Design the piece that holds an optical encoder's board and prism on the rear face of a motor. Heights count from that face, angles round the shaft. The face has a 33 mm locating bore 1 mm deep, M2 threads at radius 13.8 mm (60° and 240°) and a 2 mm hole at radius 14.2 mm, 325°. Screw heads of 5 mm stand 3.8 mm high at radius 12 mm, 0° and 180°, beside a greased bearing. They hold its retainer, a plate 21 mm across from 0.2 to 1.7 mm up, whose ears under the heads reach out to radius 14.9 mm.

An 8.4 mm hub passes through, with a 13 mm flange from 8.3 mm up; its 22 mm glass disc turns between 9.3 and 10.3 mm. The board lies at 11.6 mm, with M2 clearance holes over the threads and 1.55 mm locating holes at radius 14.2 mm, 110° and 325°. At 270° its sensor sits at radius 9 mm and its diode at 13.4 mm. Below them the prism, 7.2 x 4 x 3.1 mm, has its top at 8.2 mm; under the diode a 2.2 mm lens rises 0.35 mm above that. Stray light must not reach the sensor. Yearly need: 60,000.

One moulding sets every optical distance but the disc's height, which comes from its hub, so I use PPS with 40 % glass, which keeps its size beside a warm bearing. It is a ring with a 1.3 mm wall and a 32.84 mm pilot; the 0.16 mm of play lets it be centred by the sensor's signal before the screws are tightened.

A floor between 4.1 and 5.4 mm keeps grease from the disc and clears the screw heads by 0.3 mm. Its 10 mm hole passes the hub.

Two 4.4 mm posts take the screws. Two 1.5 mm pegs locate the board, and a 1.9 mm peg underneath clocks the carrier. The prism goes in from below, into a pocket with a side groove for its gate mark. Round the diode's light hole a hood with 0.8 mm walls rises past the disc's rim, 0.4 mm away, and ends 0.2 mm under the board. Floor and ring are blended with R0.65, half the wall.

CAD program (CadQuery, mm):

```python
"""Encoder carrier. A ring with a floor that keeps grease from the disc, posts and pegs for the board, a pocket for the prism, and a hood that screens the sensor from the diode."""

import math
import cadquery as cq

LEAD_IN = 0.3
SLIP = 0.04  # play of the prism, added to its pocket
MOULDED_SLIP = 0.16  # play of a pilot that stays as moulded
CLEAR = {2: 2.2, 2.5: 2.8, 3: 3.4}
RIM_ID = 33
DOWEL_D = 2
DOWEL_PLAY = 0.1
DOWEL_CIRCLE, DOWEL_ANGLE = 14.2, 325
CARRIER_H, CARRIER_WALL, CARRIER_FLOOR, CARRIER_HOLE = 11.6, 1.3, 5.4, 10
CARRIER_FILLET = CARRIER_WALL / 2  # on both sides of the floor
POST_CIRCLE, POST_ANGLES, POST_D = 13.8, (60, 240), 4.4
PEG_ANGLES = (110, DOWEL_ANGLE)
PEG_D = 1.5
PEG_POST = 3
PRISM, PRISM_AT, PRISM_TOP = (7.2, 4, 3.1), 11.2, 8.2  # length, width, height; under the axis; its seat in the carrier
GATE_GROOVE = (0.6, 2.5)  # depth, width: in the pocket's side, for the vestige of the prism's gate
HOOD_WALL, LIGHT_HOLE = 0.8, 2.4
SENSOR_AT, EMITTER_AT = PRISM_AT - 2.2, PRISM_AT + 2.2
BOARD_T = 1.2


def polar(radius, angle):
    return radius * math.cos(math.radians(angle)), radius * math.sin(math.radians(angle))


def slope(angle):
    return math.tan(math.radians(angle))


def turned(profile):
    """The solid that a profile of (radius, z) sweeps about z."""
    return cq.Workplane("XZ").polyline(profile).close().revolve(360, (0, 0, 0), (0, 1, 0))


def block(length, width, height, radius, draft=0.0, z=0.0):
    """A rounded block on the plane z that narrows away from it; a negative height hangs below."""
    less = 2 * abs(height) * slope(draft)
    ends = []
    for a, b, h in [(length, width, z), (length - less, width - less, z + height)]:
        end = cq.Sketch().rect(a, b)
        if radius:
            end = end.vertices().fillet(radius).reset()
        ends.append(end.moved(cq.Location((0, 0, h))))
    return cq.Workplane("XY").placeSketch(*ends).loft(ruled=True)


def dowel(d, length, lead_in):
    return turned([(0, 0), (d / 2 - lead_in, 0), (d / 2, lead_in), (d / 2, length - lead_in), (d / 2 - lead_in, length), (0, length)])


def holes(points, d):
    return cq.Workplane("XY").pushPoints(points).circle(d / 2).extrude(2 * CARRIER_H, both=True)


def prism_pocket():
    width, deep = PRISM[1] + SLIP, CARRIER_FLOOR - CARRIER_WALL - CARRIER_FILLET - PRISM_TOP
    groove = block(2 * GATE_GROOVE[0], GATE_GROOVE[1], deep, 0.3, -0.6, PRISM_TOP).translate((width / 2, 0, 0))
    return block(width, PRISM[0] + SLIP, deep, 0, -0.6, PRISM_TOP).union(groove).translate((0, -PRISM_AT, 0))


def peg_points():
    return [polar(DOWEL_CIRCLE, a) for a in PEG_ANGLES]


outer = (RIM_ID - MOULDED_SLIP) / 2
inner, under = outer - CARRIER_WALL, CARRIER_FLOOR - CARRIER_WALL
lean, hood = (CARRIER_H - 1) * slope(0.6), LIGHT_HOLE + 2 * HOOD_WALL

carrier = turned([(inner, 0), (outer - 0.2, 0), (outer, 0.2), (outer, 1), (outer - lean, CARRIER_H), (inner, CARRIER_H), (inner - 0.1, CARRIER_FLOOR),
                  (CARRIER_HOLE / 2, CARRIER_FLOOR), (CARRIER_HOLE / 2, under), (inner - 0.1, under)])

post_points = [polar(POST_CIRCLE, a) for a in POST_ANGLES]
post = turned([(0, 0), (POST_D / 2, 0), (POST_D / 2 + 0.08, under + 0.5), (POST_D / 2, CARRIER_H), (0, CARRIER_H)])
for x, y in post_points:
    carrier = carrier.union(post.translate((x, y, 0)))
carrier = carrier.cut(holes(post_points, CLEAR[2]))

peg_post = turned([(0, CARRIER_FLOOR), (PEG_POST / 2 + 0.08, CARRIER_FLOOR), (PEG_POST / 2, CARRIER_H), (0, CARRIER_H)])
peg = dowel(PEG_D, BOARD_T + 1, 0.2)
for x, y in peg_points():
    carrier = carrier.union(peg_post.translate((x, y, 0))).union(peg.translate((x, y, CARRIER_H - 1)))

x, y = polar(DOWEL_CIRCLE, DOWEL_ANGLE)
dowel_post = turned([(0, 0), (PEG_POST / 2, 0), (PEG_POST / 2 + 0.08, under), (0, under)])
carrier = carrier.union(dowel_post.translate((x, y, 0))).union(dowel(DOWEL_D - DOWEL_PLAY, 3, LEAD_IN).translate((x, y, -2)))

upright = carrier.edges().filter(lambda e: e.geomType() != "LINE" and e.BoundingBox().zlen > CARRIER_WALL)  # where the posts meet the ring
carrier = upright.fillet(CARRIER_FILLET + 0.1)

carrier = carrier.union(
    block(PRISM[1] + GATE_GROOVE[0] + 2 * HOOD_WALL + 0.2, PRISM[0] + 2 * HOOD_WALL + 0.1, PRISM_TOP + HOOD_WALL - CARRIER_FLOOR, 0.4, 0.6, CARRIER_FLOOR)
    .translate((GATE_GROOVE[0] / 2, -PRISM_AT, 0))
)
for z in (under, CARRIER_FLOOR):
    level = carrier.faces("|Z").filter(lambda f: abs(f.Center().z - z) < 0.01).vals()
    floor = max(level, key=lambda f: f.Area())
    carrier = carrier.newObject(floor.outerWire().Edges()).fillet(CARRIER_FILLET)

carrier = (
    carrier.union(block(hood, hood, CARRIER_H - 0.2 - PRISM_TOP, 0.4, 0.6, PRISM_TOP).translate((0, -EMITTER_AT, 0)))
    .cut(prism_pocket())
    .cut(holes([(0, -SENSOR_AT), (0, -EMITTER_AT)], LIGHT_HOLE))
)

result = carrier
```
